Two upright frames carry a drone's tail past its open camera bay; 120 a year.

Each starts at the rear face of a 3 mm cross wall, 141 mm off centre, and runs aft, slanting inward 16 degrees beside a hatch. Measure along it from that face, and up from the skins' parting plane.

The wall has a slot 20.2 mm high, centred on the plane. A 14 mm tube crosses the aircraft at 99 mm along, height 0. At 109 mm a second 3 mm wall is slotted from 14 mm below the plane upward. Behind it a floor's top lies 19 mm below.

Room under the top skin is 26 mm at the start, 21 at 109, 18 at 190 and 15 at 272. Above the bottom skin it is about 27 mm, up to the second wall. Wing leads cross from 20 to 66 mm along, between 2 mm below and 12 above. A 2 mm aerial lead crosses at 196, height 11.5.

Touchdown: 170 N up, 281 mm aft of the first wall, shared by both.

I treat each frame as a lever over the cross tube. The tube lies 95 mm aft of the first wall and the load 186 mm further back, so the front end is held with 85 x 186 / 95 = 166 N. A tenon 20 mm high and 3 mm thick takes that at 2.8 MPa in shear.

Laser-cut 3 mm plywood gives the tenon, the tube's hole and the skin outline in one cut, and glues to all of them. The hole is 14.1 mm high but 15.5 long, because the tube passes at a slant.

At the second wall the frame is notched from below up to -14 mm. About 35 mm of height remains there. If the skins helped nothing, 15 N m on 612 mm³ would give 25 MPa; the strip under the window would see more. Behind the wall the lower edge steps up to stand on the floor.

A window 62 x 24 mm passes the wing leads, and a 6 mm hole the aerial lead. Four holes of 14 and 16 mm save weight where the moment is falling.

The model, in build123d:

```python
"""Longeron."""

import math
from collections import namedtuple
from functools import cache
from build123d import *

SKIN = 0.7
BOND, GLUE = 0.08, 0.1  # half the bond line between two skins; the bond line under a skin
INSIDE = SKIN + GLUE
EDGE_LAND = 0.45  # each skin's thickness at the trailing edge
PLY, SLOT_PLAY = 3, 0.2
BODY_STEP = 25
BODY_ROWS = [(0, 975, 65, 69), (8, 912, 63, 68), (24, 830, 59, 64), (50, 774, 52, 57), (85, 734, 44, 47), (125, 708, 37, 36),
             (166, 692, 33, 29), (200, 684, 31, 25), (228, 681, 30, 23), (248, 685, 29, 22), (262, 692, 28, 22)]
ROOT_X = 200
POD_FORM = {1: (0.5, 0.35), -1: (0.5, 0.2)}  # power of the run-out and taper of the centre section's upper and lower side
FOIL_FORM = {1: (1.1, 0.15), -1: (0.9, 0)}  # the same for the wing, whose camber is reflexed
BULKHEAD_Y = {"Nose": 99, "Front": 185, "Middle": 476, "Rear": 582, "Tail": 728}
TRAY_Z = -22
LONGERON_X, LONGERON_ANGLE, LONGERON_LENGTH, LONGERON_TENON, LONGERON_HALVING_Z = 141, 16, 272, 20, -14
LONGERON_WINDOW, LONGERON_HOLES = (14, 76, -8, 16, 6), ((140, 0, 16), (168, 0, 16), (196, 11.5, 6), (222, -2, 14), (250, -2, 14))
TRAY_TOP = TRAY_Z + PLY
Joiner = namedtuple("Joiner", "y z d bore reach")
JOINERS = {"Main": Joiner(462, 7, 20, 16, 413), "Rear": Joiner(574, 0, 12, 10, 222)}
SLEEVE_WALL = 1
SPAR_SWEEP = 25.2


def cos(a):
    return math.cos(math.radians(a))


def tan(a):
    return math.tan(math.radians(a))


def outline(corners, grow=0.0):
    """A polygon of (x, y, radius), grown by so much all round."""
    with BuildSketch() as sketch:
        with BuildLine():
            Polyline(*[c[:2] for c in corners], close=True)
        make_face()
        for x, y, radius in corners:
            if radius:
                fillet(sketch.vertices().sort_by_distance((x, y, 0))[0], radius)
        if grow:
            offset(amount=grow)
    return sketch.face()


def rectangle(x0, x1, y0, y1, radius):
    return outline([(x1, y0, radius), (x1, y1, radius), (x0, y1, radius), (x0, y0, radius)])


def disc(x, y, d):
    return Pos(x, y) * Face(Wire.make_circle(d / 2))


def stadium(x, y, length, width, angle=0):
    with BuildSketch() as sketch:
        with Locations((x, y)):
            SlotOverall(length, width, rotation=angle)
    return sketch.face()


def faired(rows, x):
    """The row at x on smooth curves through rows whose first value is their station."""
    k = max(0, min(len(rows) - 2, sum(r[0] <= x for r in rows) - 1))
    before, a, b, after = rows[max(k - 1, 0)], rows[k], rows[k + 1], rows[min(k + 2, len(rows) - 1)]
    h = b[0] - a[0]
    t = (x - a[0]) / h
    return [(1 + 2 * t) * (1 - t) ** 2 * a[i] + t * t * (3 - 2 * t) * b[i] + h * t * (1 - t) ** 2 * (b[i] - before[i]) / (b[0] - before[0])
            + h * t * t * (t - 1) * (after[i] - a[i]) / (after[0] - a[0]) for i in range(1, len(a))]


def body_lines(x):
    """Leading edge, trailing edge, height, depth, and how far the section has turned from the wing's into the centre's."""
    rows = [(k * BODY_STEP, *BODY_ROWS[abs(k)]) for k in range(-1, len(BODY_ROWS))]
    return (*faired(rows, abs(x)), cos(90 * min(abs(x) / ROOT_X, 1)) ** 2)


def surface_z(lines, x, y, side):
    """Height of the outside above (side 1) or below (side -1) the parting plane."""
    le, te, height, depth, pod = lines(x)
    power, taper = (w + (c - w) * pod for w, c in zip(FOIL_FORM[side], POD_FORM[side]))
    form = lambda s: math.sqrt(s) * ((1.004 - s) ** power - 0.004 ** power) * (1 - taper * s)
    s = min(max((y - le) / (te - le), 0), 1)
    return side * (BOND + (height if side > 0 else depth) * form(s) / form(1 / 3) + EDGE_LAND * math.sqrt(s))


def under_skin(lines, x, y, side, inset=INSIDE):
    """Height of what is bonded under the skin."""
    slopes = [surface_z(lines, x + dx, y + dy, side) - surface_z(lines, x - dx, y - dy, side) for dx, dy in ((0.5, 0), (0, 0.5))]
    return surface_z(lines, x, y, side) - side * inset * math.hypot(1, *slopes)


def profile(stations, height):
    """The face of a rib or frame between the skins, cut square at both ends; height(station, side)."""
    upper, lower = ([Vector(s, height(s, side)) for s in stations] for side in (1, -1))
    return Face(Wire([Edge.make_spline(upper), Edge.make_line(upper[-1], lower[-1]), Edge.make_spline(lower[::-1]), Edge.make_line(lower[0], upper[0])]))


def spaced(a, b, count):
    return [a + (b - a) * k / count for k in range(count + 1)]


SIDES = (1, -1)
LONGERON = Pos(LONGERON_X, BULKHEAD_Y["Middle"] + PLY, 0) * Rot(0, 0, LONGERON_ANGLE)


def crossing(width, sweep=SPAR_SWEEP):
    """Length of the slot in plywood that a thing of this width needs where it crosses at a slant."""
    return width / cos(sweep) + PLY * tan(sweep) + SLOT_PLAY


def longeron_run(y):
    return (y - LONGERON.position.Y) / cos(LONGERON_ANGLE)


@cache
def make_longeron():
    """Carries the tail across the camera bay: it is tenoned in the middle bulkhead, hangs on the rear joiner's sleeve, and stands on the tray."""
    def height(run, side):
        edges = [(LONGERON * Pos(s * PLY / 2, run)).position for s in SIDES]
        return side * min(side * under_skin(body_lines, p.X, p.Y, side) for p in edges)
    shoulder, joiner = PLY / 2 * tan(LONGERON_ANGLE), JOINERS["Rear"]
    halving, half, sleeve = longeron_run(BULKHEAD_Y["Rear"] + PLY / 2), crossing(PLY, LONGERON_ANGLE) / 2, joiner.d + 2 * SLEEVE_WALL + 0.1
    with BuildPart() as part:
        with BuildSketch(Plane.YZ):
            add(profile(spaced(shoulder, LONGERON_LENGTH, 14), height))
            add(rectangle(-PLY, 2, -LONGERON_TENON / 2, LONGERON_TENON / 2, 0))
            add([rectangle(halving - half, halving + half, -90, LONGERON_HALVING_Z, 0), rectangle(halving, LONGERON_LENGTH + 1, -90, TRAY_TOP, 0)], mode=Mode.SUBTRACT)
            add(stadium(longeron_run(joiner.y), joiner.z, crossing(sleeve, LONGERON_ANGLE) - SLOT_PLAY, sleeve), mode=Mode.SUBTRACT)
            add([rectangle(*LONGERON_WINDOW), *(disc(*hole) for hole in LONGERON_HOLES)], mode=Mode.SUBTRACT)
        extrude(amount=PLY / 2, both=True)
    return part.part


result = make_longeron()
```
